Worn contact tips in a wafer probe head are made to stand out again by closing a gap in the stack. Two identical parts, one turned by 180°, fill that gap until then. This is the one on the -x side.

- Removing both must close the stack by 0.15 to 0.25 mm.
- It leaves toward -x with everything else in place: dowels of 2.5 mm at (-16.2, 0) and (0, ±16.2), M2 screws at (-4.2, 16.3) and (-16.3, -4.2), and fine wires within ±7.5 mm in x and y.
- In use, M1.6 screws also pass at (-8.7, 15.1) and (-15.1, -8.7); they are out when it is drawn.
- Slackened screws give only 0.1 mm of freedom.
- A hook can reach it from below beyond x = -18.8, between y = -1 and 3.
- Pushed in, it must find its own position.
- Clamped by about 300 N per screw, within a 20 mm radius, in clean-room air.
- 600 a year.

One thickness and a free path outward decide the shape: a flat C of 0.2 mm foil, open toward +x. Hard 301 stainless steel keeps so thin a part flat when it is pulled, and laser cutting needs no tool at this volume. Electropolishing removes the burr, which would otherwise add to the thickness and shed particles.

Every slot that must pass a fixed pin opens toward +x: 2.7 mm wide for the dowel and 2.4 for the screws. The closed end of the dowel slot meets the dowel when the shim is right in, so the fitter needs no gauge. The two ends of the C stay clear of the dowels on the y axis.

The M1.6 screw at (-8.7, 15.1) gets a closed 3.6 mm hole, since that screw is out before the shim moves. The inner edge lies at least 12.9 mm from the centre, far outside the wires. Two 0.5 mm eyes near x = -19.2 take the hook.

The model, in CadQuery:

```python
"""Shim."""

import math
import cadquery as cq

RIM_R, FLAT, FAR_FLAT, CLEAR = 20, 15.7, 19.5, 21
SCALLOP = [(-CLEAR, -FLAT, 0), (-7.4, -FLAT, 1), (-5.6, -14.4, 2)]
RIGHT_LOBE = [(FLAT, -4, 1.6), (17.6, -3.2, 2), (CLEAR, 0.2, 0)]
LEFT_LOBE = [(-FLAT, FAR_FLAT, 0), *[(-x, -y, r) for x, y, r in RIGHT_LOBE]]
FLAT_BLEND_R = 2
INDEX_R, INDEX_DEPTH, INDEX_ANGLE = 2.4, 0.5, 129.5  # groove that shows which way round the head goes
SHIM_T = 0.2
SCREW_R, SCREW_ANGLE = 16.8, 14.5
DOWEL_R = 16.2
DOWEL_D = 2.5
MOUNT_R, MOUNT_ANGLE = 17.4, 30
MOUNT_ACCESS_D = 3.6
SHIM_WINDOW, SHIM_CORNER_AT, SHIM_CORNER_D = 25.8, 12, 2.4
SHIM_ENDS = [(-0.5, -19.4, 0), (-0.5, -17.8, 0), (-1.5, -16.8, 0), (-1.5, 0, 0), (-2, 0, 0), (-2, FAR_FLAT, 0)]
SHIM_TEETH_X, SHIM_DOWEL_SLOT, SHIM_SCREW_SLOT, SHIM_KEYHOLE_D, SHIM_MOUNT_SLOT = -14.6, 2.7, 2.4, 3, 4
SHIM_HOLE_D, SHIM_HOLES = 1.5, [(-14.3, 10.5), (-14.3, 8.4), (-14, 5.7), (-14.3, 3), (-8.1, -14.2)]
SHIM_EYE_D, SHIM_EYES = 0.5, [(-19.2, 0.7), (-19.2, -0.2)]  # for the hook that draws it out


def polar(r, angle):
    return r * math.cos(math.radians(angle)), r * math.sin(math.radians(angle))


def four(r, angle):
    return [polar(r, angle + 90 * k) for k in range(4)]


SCREWS = four(SCREW_R, SCREW_ANGLE)
MOUNTS = four(MOUNT_R, MOUNT_ANGLE)


def rounded(corners):
    plate = cq.Workplane("XY").polyline([(x, y) for x, y, _ in corners]).close().extrude(SHIM_T)
    for x, y, r in corners:
        if r:
            plate = plate.edges("|Z").edges(cq.selectors.NearestToPointSelector((x, y, SHIM_T / 2))).fillet(r)
    return plate


def is_flat_end(edge):
    c = edge.Center()
    return (math.isclose(max(abs(c.x), abs(c.y)), FLAT, abs_tol=1e-4)
            and math.isclose(math.hypot(c.x, c.y), RIM_R, abs_tol=1e-4))


def disc_within(corners):
    groove = cq.Workplane("XY").pushPoints([polar(RIM_R + INDEX_R - INDEX_DEPTH, INDEX_ANGLE)]).circle(INDEX_R).extrude(SHIM_T)
    return (
        cq.Workplane("XY")
        .circle(RIM_R)
        .extrude(SHIM_T)
        .intersect(rounded(corners))
        .edges("|Z")
        .filter(is_flat_end)
        .fillet(FLAT_BLEND_R)
        .cut(groove)
    )


def holes(d, places):
    return cq.Workplane("XY").pushPoints(places).circle(d / 2).extrude(SHIM_T)


mount_y, inside = MOUNTS[2][1], -SHIM_WINDOW / 2
shim = (
    disc_within(SCALLOP + SHIM_ENDS + LEFT_LOBE)
    .cut(cq.Workplane("XY").rect(SHIM_WINDOW, SHIM_WINDOW).extrude(SHIM_T))
    .cut(holes(SHIM_CORNER_D, [(-SHIM_CORNER_AT, SHIM_CORNER_AT), (-SHIM_CORNER_AT, -SHIM_CORNER_AT)]))
    .cut(
        cq.Workplane("XY", origin=(SHIM_TEETH_X, mount_y, 0))
        .rect(inside - SHIM_TEETH_X, -mount_y, centered=False)
        .extrude(SHIM_T)
    )
)

# The slots all open toward +x. The end of the first stops the shim on its dowel.
shim = shim.cut(cq.Workplane("XY").slot2D(2 * DOWEL_R + DOWEL_D, SHIM_DOWEL_SLOT).extrude(SHIM_T))
for (x, y), width in ((SCREWS[1], SHIM_SCREW_SLOT), (SCREWS[2], SHIM_SCREW_SLOT), (MOUNTS[2], SHIM_MOUNT_SLOT)):
    shim = shim.cut(cq.Workplane("XY", origin=(x / 2, y, 0)).slot2D(abs(x) + width, width).extrude(SHIM_T))

for d, places in ((SHIM_KEYHOLE_D, [SCREWS[2]]), (MOUNT_ACCESS_D, [MOUNTS[1]]), (SHIM_HOLE_D, SHIM_HOLES), (SHIM_EYE_D, SHIM_EYES)):
    shim = shim.cut(holes(d, places))

result = shim
```
